Two V-belts drive the worm reducer of a lapping machine at 7.5 m/s. Fitters reach them from behind, and need a guard over them. Datum: the worm's axis (x = 0, right positive), the floor (z = 0), and the plane of a separate flat front (y = 0, back positive).

- Worm pulley: 125.5 mm across, axis at z = 72.
- Motor pulley: 105.5 mm across, at x = -278, z = 112. It shifts 20 mm right to lay the belts on, and 25 mm left as they wear.
- Motor slide: a plate 12 mm thick on the floor, which shifts with the motor. Its left edge is at x = -388, and it reaches back to y = 13. The front passes over it, 32 mm above the floor.
- Both shafts end at y = 66.
- The front, x = -405 to 85 and 180 mm high, closes the side toward the motor and is joined to this part.
- The floor has M6 threads at x = -220 and -105, y = 89.
- From x = -70 to the right, a loose cover 2 mm thick lies on the floor. It must slide out forward with the guard in place.
- Dry, some oil mist; 60 a year.

Since the front is a part of its own, back, top, both ends and foot can come from one sheet. I laser-cut it from 1.5 mm DC01, bend it, weld the front on and powder-coat the whole.

It stands 180 mm high, which leaves nearly 14 mm over the motor's pulley. The back's inner face is at y = 74.5, 8.5 mm behind the shafts' ends.

The foot turns outward, to the rear, and is 26 mm wide. Both screws are then in front of the fitter, and with them out the guard comes off in one piece.

The foot cannot run the full width, because it would hold down the loose cover. It stops at x = -85, 15 mm before the cover, and from there on the sheet's lower edge is 3 mm above the floor. The 2 mm cover slides through under it, and a finger does not.

A plain left end fouls the motor's slide. Its inner face is at x = -403.5, 15.5 mm from the slide's edge, but the slide must move 25 mm left, so the last 9.5 mm of take-up are lost. This end therefore has a notch at its lower front corner, from the front edge back to y = 16 and up to z = 15, which clears the slide by 3 mm.

The model, in OpenSCAD:

```openscad
// Belt guard. Back, top, ends and foot from one sheet; z = 0 is the floor plate.
// The worm's axis is at x = -110, and the plane of the front at y = 374.

$fn = 96;
eps = 0.01;

CLEAR_6 = 6.6;
DRIVE_GUARD_T = 1.5;
DRIVE_GUARD_FOOT = 26;
BELT_GUARD_X = [-515, -25];
BELT_GUARD_Y = [374, 450];
BELT_GUARD_H = 180;
BELT_GUARD_SCREWS = [for (x = [-330, -215]) [x, BELT_GUARD_Y[1] + DRIVE_GUARD_FOOT / 2]];
BELT_GUARD_FOOT_X = -195;  // the foot ends beside the loose cover
BELT_GUARD_NOTCH = [16, 15];  // in the left end, back from the front and up from the floor: clears the motor's slide by 3

left = BELT_GUARD_X[0];
right = BELT_GUARD_X[1];
front = BELT_GUARD_Y[0];
back = BELT_GUARD_Y[1];
h = BELT_GUARD_H;
t = DRIVE_GUARD_T;

function xy(p) = [p.x, p.y];
function unit(v) = v / norm(v);

// The arc that rounds the square corner p between its neighbours a and b.
function rounded(a, p, b, r) =
    let (u = unit(a - p), v = unit(b - p), steps = $fn / 4)
    [for (i = [0:steps])
        let (angle = 90 * i / steps)
        p + r * (u + v) - r * (v * cos(angle) + u * sin(angle))];

// A polygon; a third number above 0 rounds that square corner.
module outline(points) {
    n = len(points);
    polygon([for (i = [0:n - 1])
        let (p = points[i])
        each p[2] > 0
            ? rounded(xy(points[(i + n - 1) % n]), xy(p), xy(points[(i + 1) % n]), p[2])
            : [xy(p)]]);
}

// The section of a sheet that lies to the left of a line of points, bent square at each to the inside radius r.
function folded(line, t, r) =
    let (
        n = len(line) - 1,
        ways = [for (i = [0:n - 1]) unit(line[i + 1] - line[i])],
        pairs = [for (i = [0:n])
            let (
                p = line[i],
                come = ways[max(i - 1, 0)],
                go = ways[min(i, n - 1)],
                q = p + [-come.y - go.y, come.x + go.x] * (t / (1 + come * go)),
                bend = cross(come, go),
                radii = bend == 0 ? [0, 0] : bend > 0 ? [r + t, r] : [r, r + t]
            )
            [[p.x, p.y, radii[0]], [q.x, q.y, radii[1]]]]
    )
    concat([for (pair = pairs) pair[0]], [for (i = [n:-1:0]) pairs[i][1]]);

difference() {
    union() {
        // top, back and foot
        translate([left + 2 * t, 0, 0])
            rotate([90, 0, 90])
                linear_extrude(right - left - 4 * t)
                    outline(folded([
                        [front, h - t],
                        [back - t, h - t],
                        [back - t, 0],
                        [back + DRIVE_GUARD_FOOT, 0]
                    ], t, t));

        // back and ends
        translate([0, 0, 2 * t])
            linear_extrude(h - 4 * t)
                outline(folded([
                    [right, front],
                    [right, back],
                    [left, back],
                    [left, front]
                ], t, t));
    }

    // clearance for the loose cover
    translate([BELT_GUARD_FOOT_X, front - eps, -eps])
        cube([right - BELT_GUARD_FOOT_X + eps, back + DRIVE_GUARD_FOOT - front + 2 * eps, 2 * t + eps]);

    // notch for the motor's slide
    translate([left - eps, front - eps, -eps])
        cube([t + 2 * eps, BELT_GUARD_NOTCH[0] + eps, BELT_GUARD_NOTCH[1] + eps]);

    // foot screws
    for (p = BELT_GUARD_SCREWS)
        translate([p.x, p.y, -eps])
            cylinder(d = CLEAR_6, h = t + 2 * eps);
}
```
